The cradle holds a toy drone's camera from behind and swings it through 90°, from level to straight down, with up to 80 g aboard. The datum is the centre of the camera's back, x left, y up, z forward: the camera is 65 × 40 mm with fixing points at (0, 11) and (0, -14.5), and the tilt axis runs along x at y 28.5, z -11. On the left a fixed 3.8 mm pin reaches from a bracket wall at x 14.8 out to 17.7; on the right a servo's horn arm, 4.4 mm wide and 1.5 mm thick, hangs 18 mm down from the axis with its inner face at x -16.5 and a screw hole 13.5 mm down, and can stall at 0.15 N m. Servo and bracket fill the space between them above y 21.9; 50,000 a year.

The bracket hangs between the two pivots, so the cradle is a fork: a 2 mm plate on the camera's back with a cheek rising on each side.

The left cheek is 2.1 mm thick and turns on the pin with a 4 mm hole, 0.3 mm clear of the bracket's wall.

The right cheek has to take the servo's torque. One screw through the horn would work loose under it, so two ribs stand either side of the horn's arm, 4.5 mm apart for 4.4 mm. They run from 10 to 16.5 mm below the axis. At stall, 0.15 N m over that 6.5 mm is about 23 N on the ribs, and the screw only keeps the arm in its seat. This cheek is 3.8 mm thick to give the screw its thread.

Two screws, 25.5 mm apart, hold the camera and keep it square. A ledge lies 0.2 mm clear under its lower edge, and catches it only if a screw lets go.

ABS, injection moulded. Two slides form the holes in the cheeks, and one of them also forms the ribs, so the horn's seat adds no tooling movement.

CAD program (build123d, mm):

```python
"""Cradle."""

import math
from build123d import *

DRAFT = 1
CLEAR = 2.2
SMALL_PILOT = 1.3  # for 1.7 mm screws
BRACKET_SIDE = -14.8
TILT_X = -60
TILT_Z = 73
PIVOT_D = 4
SERVO_Y = 3
HORN_TOP = 15
HORN_T = 1.5
HORN_W = 4.4
HORN_SCREW = 13.5
HORN_SEAT, HORN_RIB, HORN_RIBS = HORN_W + 0.1, 1.2, (10, 16.5)  # the ribs that key the cradle to the horn's arm, and their ends from the tilt axis
CAMERA_X = -71
CAMERA_Z = 44.5
CAMERA_H = 40
CRADLE_T, CRADLE_SCREWS = 2, [(0, -14.5), (0, 11)]
X = Vector(1, 0, 0)
Z = Vector(0, 0, 1)
SUBTRACT = Mode.SUBTRACT


def lean(height, draft=DRAFT):
    return abs(height) * math.tan(math.radians(draft))


def peg(at, d, length, way=Z, draft=0.6):
    """A pin, boss or cored hole, d across where it starts; it narrows by the draft (a negative one widens)."""
    plane = Plane(at, z_dir=way)
    return Solid.make_cone(d / 2, d / 2 - lean(length, draft), length, plane) if draft else Solid.make_cylinder(d / 2, length, plane)


def rod(at, d, length, way=Z):
    return peg(at, d, length, way, 0)


def block(x0, x1, y0, y1, z0, z1, draft=0.0, r=0.0):
    """A block of the given plan at z0, which narrows by the draft toward z1; r rounds its corners."""
    ends = []
    for z, d in ((z0, 0), (z1, lean(z1 - z0, draft))):
        rim = Wire.make_polygon([(x0 + d, y0 + d, z), (x1 - d, y0 + d, z), (x1 - d, y1 - d, z), (x0 + d, y1 - d, z)])
        ends.append(rim.fillet_2d(r - d, rim.vertices()) if r else rim)
    return Solid.make_loft(ends, ruled=True) if draft else Solid.extrude(Face(ends[0]), Z * (z1 - z0))


def outline(corners, radius=0.0):
    """A sketch through corners (x, y) or (x, y, radius)."""
    with BuildSketch() as sketch:
        with BuildLine():
            if radius or len(corners[0]) > 2:
                FilletPolyline(*[c[:2] for c in corners], radius=[c[2] if len(c) > 2 else radius for c in corners], close=True)
            else:
                Polyline(*corners, close=True)
        make_face()
    return sketch.sketch


CRADLE_AXIS = (TILT_Z - CAMERA_Z, CAMERA_X - TILT_X)
IDLE_EAR, DRIVE_EAR = -BRACKET_SIDE + 0.3, -(SERVO_Y + HORN_TOP - HORN_T)

up, back = CRADLE_AXIS

def ear(x, thick, corners):
    """A cheek that stands back from the plate and thins toward its tip."""
    with BuildPart() as cheek:
        extrude(Plane.YZ.offset(x - 1) * outline(corners), thick + 2, dir=X)
        add(block(x - 0.08, x + thick + 0.08, -40, 60, 0, -20, 0.55), mode=Mode.INTERSECT)
    return cheek.part

with BuildPart() as cradle:
    with BuildSketch():
        add(outline([(-7, -21.6, 2), (7, -21.6, 2), (7, 6, 3), (IDLE_EAR + 2.2, 6, 2), (IDLE_EAR + 2.2, 17.5, 0.5), (DRIVE_EAR - 0.1, 17.5, 0.5), (DRIVE_EAR - 0.1, 6, 2), (-7, 6, 3)]))
        with Locations(*CRADLE_SCREWS):
            Circle(CLEAR / 2, mode=SUBTRACT)
    extrude(amount=CRADLE_T, dir=-Z)
    add(block(-5, 5, -21.6, -CAMERA_H / 2 - 0.2, -1, 2.8))  # ledge under the camera
    add(ear(IDLE_EAR, 2.1, [(8, -1, 0.2), (17.3, -1, 0.2), (up + 4.6, back + 3, 3), (up + 4, back - 4.6, 3.6), (up - 4, back - 4.6, 3), (8.3, -4, 2)]))
    add(ear(DRIVE_EAR, 3.8, [(8, -1, 0.2), (17.3, -1, 0.2), (up - 8.4, back - 3.6, 1.5), (8.4, back - 3.6, 2)]))
    with BuildSketch(Plane.YZ.offset(DRIVE_EAR + 0.1)):  # the horn's arm lies between these ribs, which take its torque
        with Locations(*[(up - sum(HORN_RIBS) / 2, back + way * (HORN_SEAT + HORN_RIB) / 2) for way in (-1, 1)]):
            Rectangle(HORN_RIBS[1] - HORN_RIBS[0], HORN_RIB)
    extrude(amount=-HORN_T, taper=DRAFT)
    chamfer(cradle.edges().group_by(Axis.X)[0].filter_by(Axis.Y).filter_by(lambda e: abs(e.center().Z - back) < HORN_SEAT / 2 + 0.1), 0.3)
    add([rod((10, up, back), PIVOT_D, 12, X), rod((-10, up - HORN_SCREW, back), SMALL_PILOT, 12, -X)], mode=SUBTRACT)
    add([block(x - 0.8, x + 0.8, -8, -2, -CRADLE_T, -CRADLE_T - 4, DRAFT) for x in (-3.2, 3.2)])  # finger lugs

result = cradle.part
```
